- Holds down the upper bearings of the ball screw that lifts a soldering iron.
- Datum: the screw's axis and the top face of the aluminium plate that houses the bearings.
- Two bearings 8 x 16 x 5 mm lie in a bore, the upper one flush with the top face. Only their outer rings may be touched.
- A spacer 10.5 mm across turns with the screw. On it, 2 mm above the top face, turns a nut 13 mm across flats.
- The housing is 14 mm thick and may be tapped. In front it ends at a notch 17 mm from the axis.
- When the iron is driven down, the screw pushes the bearings up with at most 120 N.
- Yearly need: 300. Indoor bench, no coolant or water.

The outer rings need a stop above them, but the turning nut leaves only 2 mm of height. A flat plate of 1.9 mm stainless 304 fits with 0.1 mm to spare. Stainless needs no coating, and a coat of paint could use up that gap. The plate is laser cut and tumbled.

The 14 mm hole covers the outer 1 mm of the 16 mm ring all round. It stays clear of the inner ring and leaves 1.75 mm round the spacer.

Four M3 screws on a 20.5 mm square share the 120 N, 30 N each. Their threads keep 5 mm of metal between themselves and the bearing bore (14.5 - 1.5 - 8 mm), so they don't distort the seat. The plate is 27 mm square, which leaves 3.25 mm from each hole's centre to the edge and stops 3.5 mm short of the notch.

The model, in build123d:

```python
"""Screw retainer."""

from build123d import *

PANEL = 1.9
CLEARANCE = {2: 2.4, 3: 3.4, 4: 4.5, 5: 5.5, 6: 6.6, 8: 9}
BEARINGS = {685: (5, 11, 5), 686: (6, 13, 5), 688: (8, 16, 5), 6900: (10, 22, 6), 6804: (20, 32, 7)}
RETAINER_W = 27
RETAINER_HOLES = 20.5
RETAINER_T = PANEL
TURNS = {"+Z": Rot(0, 0, 0), "-Z": Rot(180, 0, 0), "-Y": Rot(90, 0, 0), "+Y": Rot(-90, 0, 0), "+X": Rot(0, 90, 0), "-X": Rot(0, -90, 0)}


def spot(way, level, point):
    """A place on the face that looks along way; point gives the other two coordinates in the order x, y, z."""
    at = list(point)
    at.insert("XYZ".index(way[1]), level)
    return Pos(*at) * TURNS[way]


def spots(way, level, points):
    return [spot(way, level, point) for point in points]


def grid(us, vs):
    return [(u, v) for u in us for v in vs]


def pair(half, middle=0):
    return (middle - half, middle + half)


def corners(width, height, middle=(0, 0)):
    return grid(pair(width / 2, middle[0]), pair(height / 2, middle[1]))


def within(frames, places):
    return [frame * place for frame in frames for place in places]


RETAINER_SCREWS = spots("+Z", RETAINER_T, corners(RETAINER_HOLES, RETAINER_HOLES))
BELOW = (Align.CENTER, Align.CENTER, Align.MAX)
CUT = Mode.SUBTRACT


def drill(places, d, depth, start=0):
    """Holes down from each place, beginning start below it."""
    with Locations(*within(places, [Pos(0, 0, -start)])):
        Cylinder(d / 2, depth, align=BELOW, mode=CUT)


def clear(places, thread, depth):
    drill(places, CLEARANCE[thread], depth)


bore = BEARINGS[688][1] - 2

with BuildPart() as part:
    with BuildSketch():
        RectangleRounded(RETAINER_W, RETAINER_W, 3)
        Circle(bore / 2, mode=CUT)
    extrude(amount=RETAINER_T)
    clear(RETAINER_SCREWS, 3, RETAINER_T)

result = part.part
```
